A small plate swings freely on a fixed post outside a pool cleaner, and this knob keeps it from sliding off. The post's end is 7.6 mm across, with a 2.3 mm pilot hole in its middle for a 2.9 mm thread-forming screw. The plate's hub is 14 mm across with a bore of 8.1 mm, and stops 0.3 mm short of the post's end. Only light side loads from water and handling reach the knob, in sun and chlorinated water. One goes on each machine, 60,000 a year.

The knob has to be wider than the hub's bore at every point, yet must not clamp the hub. It seats on the post's end, so the 0.3 mm gap to the hub remains however tight the screw is.

Six lobes measure 14 mm across, in line with the hub, and give fingers a hold. The valleys between them are 11 mm across, still 1.4 mm beyond the 8.1 mm bore on each side. At 4 mm it is thick enough for the screw's head to bear on.

A plain 3.3 mm hole lets the screw pass and bite only in the post. ASA withstands the sun. The outside has 2 degrees of draft; the hole is straight, but only 4 mm long, so it still comes off its core pin. There is no undercut, so a simple two-part injection mould makes it.

The model, in CadQuery:

```python
"""Star knob. Keeps the swing plate on its post."""

import math
import cadquery as cq

CLEAR_29 = 3.3
STAR_D, STAR_T = 14, 4
TIP_R, VALLEY_R = STAR_D / 2 + 0.8, STAR_D / 2 - 1.6


def polar(radius, degrees):
    return radius * math.cos(math.radians(degrees)), radius * math.sin(math.radians(degrees))


lobes = [polar(TIP_R if k % 2 else VALLEY_R, 30 * k) for k in range(12)]
star = (
    cq.Sketch()
    .polygon(lobes + lobes[:1])
    .vertices()
    .filter(lambda v: v.Center().Length > TIP_R - 0.01)
    .fillet(1.4)
    .reset()
    .vertices()
    .filter(lambda v: v.Center().Length < VALLEY_R + 0.01)
    .fillet(1.6)
    .reset()
)

knob = (
    cq.Workplane("XY")
    .placeSketch(star)
    .extrude(STAR_T, taper=2)
    .faces(">Z")
    .workplane(origin=(0, 0, STAR_T))
    .hole(CLEAR_29)
)

result = knob
```
